- Carries the bearing housing of a turning neck, and ends the turn before the drive is strained.
- Datum: the neck's axis, at the housing's foot.
- Above: a housing flange 62 mm across, with four M5 screws on a 50 mm circle at 45°.
- Below: two posts, each 12 wide and 30 deep, centred 43 mm to the sides and 5 behind the axis. Their M5 threads lie 3 mm in front of and 13 behind the axis.
- A 23.5 mm sleeve turns through the middle.
- A 6 mm pin turns with it on a radius of 16.5 mm. It points to the left when the head looks ahead and ends 0.5 mm below the datum. Free turn must be just over 40° each way.
- Loads: 50 N on the brow, 216 mm up; 5 N·m of twist against the stop.
- 40 a year, built up on the bench before fitting.

One flat plate can be bearer and stop at once, because a laser cuts the stop's sector with the outline. It is mild steel, 98 x 47 x 5, zinc-plated.

The middle hole is 25.5 mm, 1 mm clear of the sleeve all round. The sector beside it reaches a radius of 20 and opens 53.5° each way. The pin covers 10.5° of that, so it meets the edge at 43°. At 5 N·m the edge takes about 300 N.

The housing's four holes are tapped in the plate, so no nuts hang below near the moving pin. Two of them lie beyond the sector, with 2.5 mm of steel between. The post holes are 5.5 mm clearance, and their screws go in from above, outside the flange.

The part in CadQuery (millimetres):

```python
"""Neck bridge. Housing, spindle and lever are built up on it at the bench. The sector beside the spindle's hole stops the neck's turn."""

import math
import cadquery as cq

BODY_Y = 15                              # middle of the posts; NECK_Y is the neck's axis on the same scale
NECK_Y = 10
BRIDGE = (98, 47, 5)
BRIDGE_SCREWS = (43, 8)
HOUSING_CIRCLE = 50
TURN_STOP_R = 16.5
TURN_STOP = 43
TURN_STOP_PIN = (6, 12)


def sin(angle):
    return math.sin(math.radians(angle))


def cos(angle):
    return math.cos(math.radians(angle))


def corners(x, y):
    return [(a * x, b * y) for b in (-1, 1) for a in (-1, 1)]


def polar(radius, angle):
    return radius * cos(angle), radius * sin(angle)


HOUSING_SCREW_AT = [polar(HOUSING_CIRCLE / 2, 45 + 90 * k) for k in range(4)]
BRIDGE_SCREW_AT = [(x, BODY_Y - NECK_Y + y) for x, y in corners(*BRIDGE_SCREWS)]

past = TURN_STOP + math.degrees(math.asin(TURN_STOP_PIN[0] / 2 / TURN_STOP_R))
reach = TURN_STOP_R + TURN_STOP_PIN[0] / 2 + 0.5
# The origin is on the neck's axis at the plate's underside, 5 below the housing's foot; x points to the figure's left, y to its back.
bridge = (
    cq.Workplane("XY")
    .box(*BRIDGE, centered=(True, True, False))
    .edges("|Z").fillet(3)
    .moveTo(0, 0).circle(12.75).cutBlind(BRIDGE[2])
    .moveTo(0, 0)
    .lineTo(*polar(reach, -past))
    .threePointArc((reach, 0), polar(reach, past))
    .close()
    .cutBlind(BRIDGE[2])
)
for points, d in ((HOUSING_SCREW_AT, 5), (BRIDGE_SCREW_AT, 5.5)):
    bridge = bridge.pushPoints(points).circle(d / 2).cutBlind(BRIDGE[2])

result = bridge
```
